- Plain bearing for one side of a robot finger's hinge.
- Fits a 3 mm hole through an inner side link, 2 mm thick and 7.5 mm wide, and stays there for good.
- A steel pin with a 1.97 mm journal turns in it, greased, through up to 105°.
- The outer link runs alongside with 0.475 mm between the two links' faces. They must not rub, and sideways shake should stay under 0.1 mm a side.
- Load: 44 N across the pin at peak air pressure, with swings of 120°/s.
- Indoors, dry, no seals.
- 600 a year.

The sideways limit decides the form: a flange has to fill most of the 0.475 mm between the links. At 0.4 mm thick it leaves 0.075 mm of play and takes side thrust, so the links never rub on each other. It is 5 mm across, inside the link's 7.5 mm width.

The bore is reamed to 2 mm, which gives the pin 0.03 mm for grease. With the flange, the bearing is 2.4 mm long: 44 N / (2 × 2.4) = 9 MPa, easy for phosphor bronze at this slow swing.

A press fit would squeeze so thin a wall and take up part of that play. The body is therefore 2.97 mm across and bonded into its 3 mm seat with retaining compound. A small chamfer leads it in. Each bush is turned and reamed from bar in one go, which keeps bore and flange square.

CAD program (FreeCAD, mm):

```python
"""Bush."""

import FreeCAD as App
import Part
from FreeCAD import Vector

LINK_T = 2
BUSH_D = 3
BUSH_FLANGE = 5
BUSH_FLANGE_T = 0.4
PIN_D = 2
BOND = 0.03
LEAD_IN = 0.3


def turned(*profile):
    """A piece turned about z through corners (diameter, z)."""
    points = [Vector(d / 2, 0, z) for d, z in profile]
    face = Part.Face(Part.makePolygon(points + points[:1]))
    return face.revolve(Vector(0, 0, 0), Vector(0, 0, 1), 360)


def bush_profile(bore, seat, flange):
    d = seat - BOND
    return [(bore, -LINK_T), (d - 0.3, -LINK_T), (d, LEAD_IN - LINK_T), (d, 0), (flange, 0), (flange, BUSH_FLANGE_T), (bore, BUSH_FLANGE_T)]


BUSH_PROFILE = bush_profile(PIN_D, BUSH_D, BUSH_FLANGE)

result = turned(*BUSH_PROFILE)
Part.show(result)
```
